- Closes one side of a battlebot between its floor and roof plates, and comes away with the roof when that is lifted off.
- Plates: 60 mm apart, each 3 mm thick. The panel's middle plane lies 4 mm inside their edges.
- Roof: a slot 154.2 x 3.4 mm, centred along the panel; this joint is permanent. The inner walls of this slot and of the floor's notch touch the panel's inner face.
- Floor: a notch 154.2 mm long, open outward, which the panel must drop into and leave again.
- A fixing lug stands against the inner face. Its round-ended peg, 10 x 4 mm and 3 mm long, lies 66 mm behind the panel's centre and 7 mm above the floor plate.
- An opponent knocks the middle inward with 100 N.
- Room along the edge: 85 mm each way from the centre.
- Twenty a year, for indoor use.

Held along top and bottom, the panel works as a strip 60 mm high. With 60 mm of its length sharing the knock, 3 mm sheet sees 100 x 60 / 4 / (60 x 3² / 6) = 17 MPa. Acrylic bears about 70 as a steady force; a sharp blow can still crack it.

Black acrylic cuts cleanly by laser and cements to the roof, so tabs, shoulders and peg slot all come from one cut.

The body is 160 x 60 mm. A tab 154 mm long stands out 3 mm at top and bottom, as deep as the plates are thick. The 3 mm shoulders beside each tab set the distance between the plates. The tab corners have 0.5 mm lead-ins, because the lower one must find its notch each time the roof goes on.

The peg slot is 10.2 x 4.2 mm, which leaves 0.1 mm all round for cement.

CAD program (CadQuery, mm):

```python
"""Side panel, drawn flat about its centre: +x points to the robot's rear, +y up, and the floor plate's top lies at y = -30."""

import cadquery as cq

SHEET = 3  # every plate, panel and layer
PLAY = 0.2  # of a tab along its slot, and of a pin or shaft in a cut or printed hole
TAB_LEAD = 0.5
SHOULDER = 3  # beside a panel's tab
GAP = 60  # between the plates
SIDE_PANEL = 160
SIDE_PANEL_X = -14
COVER_LUG_H = 14
PEG_W, PEG_H, SIDE_LUG_X = 10, 4, 52  # the lug's peg; SIDE_LUG_X and SIDE_PANEL_X are measured rearward from the wheel axle

length = SIDE_PANEL
lug_x = SIDE_LUG_X - SIDE_PANEL_X

# the tabs with lead-ins, above and below the panel
tabs = (
    cq.Workplane("XY")
    .box(length - 2 * SHOULDER, GAP + 2 * SHEET, SHEET, centered=(True, True, False))
    .edges("|Z")
    .chamfer(TAB_LEAD)
)

result = (
    cq.Workplane("XY")
    .box(length, GAP, SHEET, centered=(True, True, False))
    .union(tabs)
    .moveTo(lug_x, (COVER_LUG_H - GAP) / 2)
    .slot2D(PEG_W + PLAY, PEG_H + PLAY)  # takes the lug's peg
    .cutBlind(SHEET)
)
```
